- A guard over the spinning disc of a granule spreader under a drone. It keeps granules from flying up at legs, hoses and wiring.
- Datum: the disc's axis, z = 0 on the underside of the spreader's floor plate.
- Six M4 bolts come up through it into the floor, on a 183 mm circle.
- Disc: 200 mm across; its vanes reach up to z = -21. Granules must leave level, all round.
- Granules fall through the floor within a radius of 57 mm, and a motor 50 mm across hangs there.
- Skids run past on both sides, 196 mm from the axis. The ground is at z = -93.
- Load: granules at up to 10 m/s, stalks and handling.
- Fertiliser, rinsing. 300 a year.

Granules should leave level but not climb, so the rim ends exactly at the top of the vanes, z = -21, and reaches far out: 332 mm across, against 200 for the disc. That leaves 30 mm to the skids.

A flat ring under the floor runs out to 204 mm, then the skirt slopes down at about 16° to its rim. The slope turns rising granules outward and leaves the mould without further draft. The inner edge is 166 mm across, well outside the falling granules and the motor, and keeps 8.5 mm of material inside the bolt circle.

Glass-filled nylon takes knocks and fertiliser. A wall of about 2.5 mm throughout fills and cools evenly, and a part with no undercut needs only a plain two-part mould.

The part in CadQuery (millimetres):

```python
"""Skirt. Here z = 0 is the ground; the brief's datum, the underside of the floor plate, lies at z = 93."""

import cadquery as cq

CLEAR = {3: 3.4, 4: 4.5, 5: 5.5}  # clearance holes
PAN_Z = 93
PAN_BOLTS, PAN_PCD = 6, 183
SKIRT_D, SKIRT_Z, SKIRT_BORE, SKIRT_FLAT, SKIRT_T = 332, 72, 166, 204, 2.5


def ring_edge(body, radius):
    """The circular edge of that radius."""
    return body.edges("%CIRCLE").filter(lambda e: abs(e.radius() - radius) < 0.01)


# (radius, height) points, to be revolved about z; a third value rounds that corner
SKIRT_TOPSIDE = [(SKIRT_BORE / 2, PAN_Z), (SKIRT_FLAT / 2, PAN_Z, 10), (SKIRT_D / 2 - 0.1, SKIRT_Z + SKIRT_T, 1.5), (SKIRT_D / 2, SKIRT_Z)]
SKIRT_UNDERSIDE = [(SKIRT_D / 2 - 1.5, SKIRT_Z), (SKIRT_FLAT / 2 - 0.4, PAN_Z - SKIRT_T, 8), (SKIRT_BORE / 2, PAN_Z - SKIRT_T)]
SKIRT_POINTS = SKIRT_TOPSIDE + SKIRT_UNDERSIDE

skirt = (
    cq.Workplane("XZ")
    .polyline([p[:2] for p in SKIRT_POINTS])
    .close()
    .revolve(360, (0, 0, 0), (0, 1, 0))
)
for r, z, rounding in (p for p in SKIRT_POINTS if len(p) == 3):
    skirt = ring_edge(skirt, r).fillet(rounding)

skirt = (
    skirt.faces(">Z")
    .workplane(origin=(0, 0, PAN_Z))
    .polarArray(PAN_PCD / 2, 0, 360, PAN_BOLTS)
    .hole(CLEAR[4])
)

result = skirt
```
